Inside a telescopic air cylinder, something must end the first tube's outward stroke before it loses its guidance. This part does so from inside the barrel.

- Barrel: 50 mm bore, 493 mm long. The cylinder head closes its front with a flat floor that has a 46.5 mm hole.
- A tube 44.9 mm in diameter slides through the part without touching it.
- The piston is 16 mm long, including a rubber ring, 44 x 48.5 mm, on its front. Another 4 mm ring lies at the barrel's rear end.
- The stroke must be 370 mm.
- The piston arrives with 143 N of air force behind it, and its rubber ring takes up 0.4 J in 1 mm.
- Air for the return stroke comes from the front and must reach the piston while its rubber ring is pressed on the part.
- 60 a year.

The length follows from the stroke: 493 - 4 - 16 - 370 = 103 mm. A plain sleeve of that length stands on the head's floor and passes the piston's push straight into it, so no pin or groove has to weaken the barrel.

I turn it from aluminium tube. Its bore is 46 mm, which leaves 0.55 mm around the sliding tube, and the gap also carries the return air. The outside is 49.7 mm; the 0.15 mm left on each side takes adhesive, which only has to keep the sleeve in place.

The piston's rubber ring meets the sleeve's end on about 175 mm², so 143 N presses it with roughly 0.8 MPa once it rests there. The blow is harder: 0.4 J in 1 mm is 400 N on average and, if the force rises evenly, 800 N at its peak, or about 4.6 MPa on the ring. In the sleeve's wall, 263 mm² at the slot, that makes only 3 MPa, which aluminium bears easily. Pressed flat, the ring would also seal the air off. A slot 4 mm wide and 2 mm deep across that end lets it past. The outer edges are broken by 0.3 mm.

The part in build123d (millimetres):

```python
"""Stop sleeve. Ends the first stage's stroke while enough of it is still guided; the slot lets return air past the buffer."""

import math
from build123d import *

def polar(radius, angle, centre=(0, 0)):
    return centre[0] + radius * math.cos(math.radians(angle)), centre[1] + radius * math.sin(math.radians(angle))


def bearing_to(a, b):
    """The direction from a to b, in degrees."""
    return math.degrees(math.atan2(b[1] - a[1], b[0] - a[0]))


HEAD_Y = 120
CYL_HEAD_L = 44
CYL_SEAT = 8
BARREL_D = 56
BARREL_BORE = 50
SLEEVE_BORE = 46
STROKES = (370, 415, 405)
PISTON_L = 16
BUFFER_T = 4
AIR_SLOT = (4, 2)
STAGES = [(45, 40, 42, 38, 35, 525, 39, 30), (30, 25, 27, 23, 20, 488, 12, 12)]
STAGE_Y = (HEAD_Y - STROKES[0], HEAD_Y - STROKES[0] - STROKES[1])  # front faces when out
CAP_Y = HEAD_Y + STAGES[0][5] + BUFFER_T - CYL_SEAT


def outline(points, plane=Plane.XY):
    """A polygon; a third number rounds that corner."""
    with BuildSketch(plane) as sketch:
        area = sum(a[0] * b[1] - b[0] * a[1] for a, b in zip(points, points[1:] + points[:1]))
        Polygon(*[p[:2] for p in (points if area > 0 else points[::-1])], align=None)
        for p in points:
            if len(p) > 2 and p[2]:
                fillet(sketch.vertices().sort_by_distance((p[0], p[1], 0))[0], p[2])
    return sketch.sketch


def block(x0, x1, y0, y1, z0, z1, mode=Mode.ADD):
    with Locations(((x0 + x1) / 2, (y0 + y1) / 2, (z0 + z1) / 2)):
        Box(abs(x1 - x0), abs(y1 - y0), abs(z1 - z0), mode=mode)


def turned(steps, mode=Mode.ADD):
    """A body of revolution about z from (diameter, z) round its section; a third number breaks that corner."""
    points = []
    for k, (d, z, *edge) in enumerate(steps):
        near = [steps[k - 1], steps[(k + 1) % len(steps)]]
        points += [polar(edge[0], bearing_to((d / 2, z), (n[0] / 2, n[1])), (d / 2, z)) for n in near] if edge else [(d / 2, z)]
    revolve(outline(points, Plane.XZ), Axis.Z, mode=mode)


def sleeve(outside, bore, length):
    with BuildPart() as part:
        turned([(bore, 0), (outside, 0, 0.3), (outside, length, 0.3), (bore, length)])
    return part.part


BARREL_Y = (HEAD_Y + CYL_HEAD_L - CYL_SEAT, CAP_Y + CYL_SEAT)
SLEEVE_L = STAGE_Y[0] + STAGES[0][5] - PISTON_L - BARREL_Y[0]


def air_slot(z):
    block(-BARREL_D, BARREL_D, -AIR_SLOT[0] / 2, AIR_SLOT[0] / 2, z - AIR_SLOT[1], z, Mode.SUBTRACT)


with BuildPart() as part:
    add(sleeve(BARREL_BORE - 0.3, SLEEVE_BORE, SLEEVE_L))
    air_slot(SLEEVE_L)

result = part.part
```
